The forearm of an exhibition robot needs a slim, straight member between elbow and wrist, 72 mm from shoulder to shoulder of its end pieces. Both end pieces have a spigot that goes 12 mm in, 22.6 mm across at the elbow and 22.5 at the wrist, and the elbow's has a 25 mm flange. Each is secured by one screw of about 3 mm from the rear, 6 mm from the end. Epoxy fills the gap round the elbow's spigot, and the wrist's has ribs that the tube shaves to its bore. A servo lead 2.6 mm thick, threaded before its plug is fitted, comes in from the rear near the elbow and has to leave at the front near the wrist. The elbow can load the member with 1.2 N m, bending it fore and aft. Ten a year, for dry rooms and in full view.

Drawn 6061 tube, 25 by 1 mm, already has the right form: its 23 mm bore takes both spigots and its outside matches the flange. That leaves sawing to 72 mm, two slots, two 3.4 mm holes, deburring and black anodising. The piece weighs under 15 g, which counts on an arm.

The spigots fill the first and last 12 mm, so the lead has the 48 mm between them. The slots are 16 by 9 mm, centred 22 mm from the elbow end at the rear and 50 mm from it at the front. Each stays 2 mm clear of its spigot, and 12 mm of whole tube remains between them. Their round ends leave no corner for the lead to catch in, but the rim of a 1 mm wall is sharp all round, and the model draws it square. Both slots therefore need their edges broken by about 0.3 mm, inside and out, before anodising.

The slots lie where fore-and-aft bending pulls hardest, so I check there. With 9 mm of wall gone the section keeps about 300 mm³, and 1.2 N m gives 4 MPa. A thinner wall would do for strength, but would dent when handled.

The model, in OpenSCAD:

```openscad
// Forearm tube.

$fn = 96;
eps = 0.01;

CLEAR_3 = 3.4;
TUBE_D = 25;  // drawn tube
TUBE_WALL = 1;
FOREARM_TUBE = 72;
SLOT_WIDTH = 9;
SLOT_LENGTH = 16;
TUBE_SLOTS = [[22, 180], [50, 0]];  // distance from the top, turn about the tube
CROSS_SCREW = 6;  // from each end of a tube, on its rear side

length = FOREARM_TUBE;

module cross_holes(length, diameter, depth) {
    for (z = [CROSS_SCREW, length - CROSS_SCREW])
        translate([-TUBE_D / 2 - eps, 0, -z])
            rotate([0, 90, 0])
                cylinder(d = diameter, h = depth + eps);
}

module slot(length, width) {
    hull()
        for (side = [-1, 1])
            translate([0, side * (length - width) / 2])
                circle(d = width);
}

difference() {
    translate([0, 0, -length])
        cylinder(d = TUBE_D, h = length);
    translate([0, 0, -length - eps])
        cylinder(r = TUBE_D / 2 - TUBE_WALL, h = length + 2 * eps);
    cross_holes(length, CLEAR_3, 4);
    for (s = TUBE_SLOTS)
        translate([0, 0, -s[0]])
            rotate([0, 0, s[1]])
                rotate([90, 0, 90])
                    linear_extrude(height = TUBE_D)
                        slot(SLOT_LENGTH, SLOT_WIDTH);
}
```
